- This shaft extends a servo motor's front shaft to carry brake, rear bearing and tachometer.
- Datum: the rear end face of the front shaft, which is 49.9 mm across there. It has a 30.00 mm socket, 42 mm deep. All positions below are mm behind that face.
- Rotor core, bore 50, ends at 10; it is bonded on.
- Balance ring, aluminium, bore 48.0, from 10 to 18.
- Brake hub, bore 35, from 50 to 75, with key 10 x 8 x 22. Behind it come a 0.5 mm shim and a 1.5 mm circlip.
- Ball bearing, bore 30, from 89 to 105.
- Tachometer hub, bore 16, from 117 to 142.5, with key 5 x 5 x 18 in line with the brake's, and an M12 x 1 nut 14.4 mm long.
- Loads: 14 Nm from the brake, about 300 N radial at the bearing.
- Up to 145 °C. 3,000 a year.

All pieces behind the core go on from the rear, so the diameters fall in steps: 48.1, 44, 35, 30, 24, 16 and 12 mm. The steps at 50, 89 and 117 mm are the stops for brake hub, bearing and tachometer hub. The shaft is turned from C45, and the spigot and bearing journal are ground in one holding so that they run true to each other. They lie on either side of the thick middle, where a chuck would have to let go of one to reach the other, so that is done between centres. For this each end has a 60° centre hole, drilled 2.5 mm, 5.3 mm across at the mouth and 5.5 mm deep.

The spigot is 30.04 mm across and 40 mm long. In the 30.00 mm socket it is pressed with roughly 89 MPa, which at a friction of 0.12 holds 0.12 × 89 × π × 30 × 38 × 0.015 = 570 Nm. The brake needs 14 Nm, so the joint has no key.

The balance ring's seat is 0.1 mm over its bore, so the ring stays tight when hot. The 16 mm seat stops 3 mm short of the hub's end, so the nut clamps the hub and not the step. A 2 mm relief lets the thread run out. The keyseats are 5 and 3 mm deep.

The model, in build123d:

```python
"""Tail shaft. Z = 0 is the rear end face of the front shaft, and Z runs to the rear.

Stations count from the motor's mounting face, 285 mm ahead of that; only REAR_BEARING_Z counts from HOUSING_END.
"""

import math
from build123d import *

TIGHT = 0.02  # a side, on the spigot
SHRINK = 0.05  # a side, under the balance rings
KEY_GRIP = 0.04
K5 = 0.005  # a side, on the bearing journal
GLUE = 0.05
SHIM_T = 0.5  # as drawn; each shim is chosen at assembly, from 0.1 to 1


def broken(points):
    """A half section of (r, z) points; a third number chamfers that corner."""
    out = []
    for before, here, after in zip(points[-1:] + points, points, points[1:] + points[:1]):
        if len(here) == 2:
            out.append(here)
            continue
        for other in (before, after):
            share = here[2] / math.dist(here[:2], other[:2])
            out.append(tuple(h + (o - h) * share for h, o in zip(here[:2], other[:2])))
    return out


HOUSING_END = 356
REAR_BEARING = (30, 62, 16)
REAR_BEARING_Z = 18
STACK_Z = 70
STACK_L = 225
STACK_END = STACK_Z + STACK_L
CORE_SEAT_R = 25
RING_T = 8
REAR_RING_SEAT_R = 24
TAIL_Z, TAIL_SPIGOT_R, TAIL_SPIGOT_L = 285, 15, 40  # the lathe takes no 500 mm shaft, so the tail is pressed in
BRAKE_CLIP = (33, 1.5, 1.6)
BRAKE_SEAT_R = 17.5
BRAKE_HUB_Z = 335
BRAKE_HUB_L = 25
BRAKE_KEY = (10, 8, 22, 5)
BRAKE_CLIP_Z = BRAKE_HUB_Z + BRAKE_HUB_L + SHIM_T
BRAKE_GROOVE = (BRAKE_CLIP_Z + BRAKE_CLIP[1] - BRAKE_CLIP[2] - TAIL_Z, BRAKE_CLIP_Z + BRAKE_CLIP[1] - TAIL_Z)  # on the tail shaft
TACHO_SEAT_R, TACHO_HUB_Z, TACHO_HUB_L, TACHO_KEY = 8, 402, 25.5, (5, 5, 18, 3)
TAIL_KEYS = [(BRAKE_KEY, BRAKE_SEAT_R, BRAKE_HUB_Z + BRAKE_HUB_L / 2), (TACHO_KEY, TACHO_SEAT_R, TACHO_HUB_Z + 12)]
NUT_D = 12
TAIL_END = 444
CENTRE_HOLE = (2.5, 5.3, 5.5)  # 60 degrees, in each end, for grinding: drill, mouth, depth
TAIL_FRONT = broken([(0, -TAIL_SPIGOT_L), (TAIL_SPIGOT_R + TIGHT, -TAIL_SPIGOT_L, 1), (TAIL_SPIGOT_R + TIGHT, 0), (CORE_SEAT_R - GLUE, 0, 0.5),
                     (CORE_SEAT_R - GLUE, 5)])
REAR_JOURNAL_Z, REAR_JOURNAL_R = HOUSING_END + REAR_BEARING_Z, REAR_BEARING[0] / 2 + K5
TAIL_STEPS = [(CORE_SEAT_R - GLUE, STACK_END - 0.5, 0.3), (REAR_RING_SEAT_R + SHRINK, STACK_END + RING_T + 1, 1), (22, BRAKE_HUB_Z, 0.5),
              (BRAKE_SEAT_R - 0.01, REAR_JOURNAL_Z, 0.5), (REAR_JOURNAL_R, REAR_JOURNAL_Z + REAR_BEARING[2] + 1, 0.8), (12, TACHO_HUB_Z, 0.5),
              (TACHO_SEAT_R - 0.01, TACHO_HUB_Z + TACHO_HUB_L - 3, 0.5), (NUT_D / 2, TAIL_END, 0.8)]  # radius, last station, chamfer
TAIL_REAR = broken([TAIL_FRONT[-1]] + [point for (r, z, c), (after, *_) in zip(TAIL_STEPS, TAIL_STEPS[1:] + [(0,)])
                                       for point in ((r, z - TAIL_Z, c), (after, z - TAIL_Z))])
NUT_RELIEF = (NUT_D / 2 - 0.8, TAIL_STEPS[-2][1] - TAIL_Z, 2)  # radius, from, width


def nearest(things, *point):
    return min(things, key=lambda thing: (thing.center() - Vector(*point)).length)


def outline(points, plane=Plane.XZ):
    """A closed outline on a plane; a third number rounds that corner."""
    with BuildSketch(plane) as sketch:
        Polygon(*dict.fromkeys(point[:2] for point in points), align=None)
        for x, y, radius in [point for point in points if len(point) == 3]:
            fillet(nearest(sketch.vertices(), x, y), radius)
    return sketch.sketch


def band(r0, r1, z0, z1, edge=0):
    """The section of a plain ring, its four edges broken."""
    corners = [(r0, z0), (r1, z0), (r1, z1), (r0, z1)]
    return outline(broken([(*corner, edge) for corner in corners]) if edge else corners)


def keyseat(key, shaft_r, z):
    """The place of a parallel key on top of a shaft, with its origin on the keyseat's floor."""
    return Plane((0, shaft_r - key[3], z), x_dir=(0, 0, 1), z_dir=(0, 1, 0))


with BuildPart() as tail:
    revolve(outline(TAIL_FRONT[:-1] + TAIL_REAR[1:]), Axis.Z)
    revolve(band(BRAKE_CLIP[0] / 2, CORE_SEAT_R, *BRAKE_GROOVE), Axis.Z, mode=Mode.SUBTRACT)
    revolve(band(NUT_RELIEF[0], CORE_SEAT_R, NUT_RELIEF[1], NUT_RELIEF[1] + NUT_RELIEF[2]), Axis.Z, mode=Mode.SUBTRACT)
    for key, r, z in TAIL_KEYS:
        with BuildSketch(keyseat(key, r, z - TAIL_Z)):
            SlotOverall(key[2], key[0] - KEY_GRIP)
        extrude(amount=key[1], mode=Mode.SUBTRACT)
    with Locations(Location((0, 0, TAIL_END - TAIL_Z)), Location((0, 0, -TAIL_SPIGOT_L), (180, 0, 0))):
        CounterSinkHole(CENTRE_HOLE[0] / 2, CENTRE_HOLE[1] / 2, CENTRE_HOLE[2], 60)

result = tail.part
```
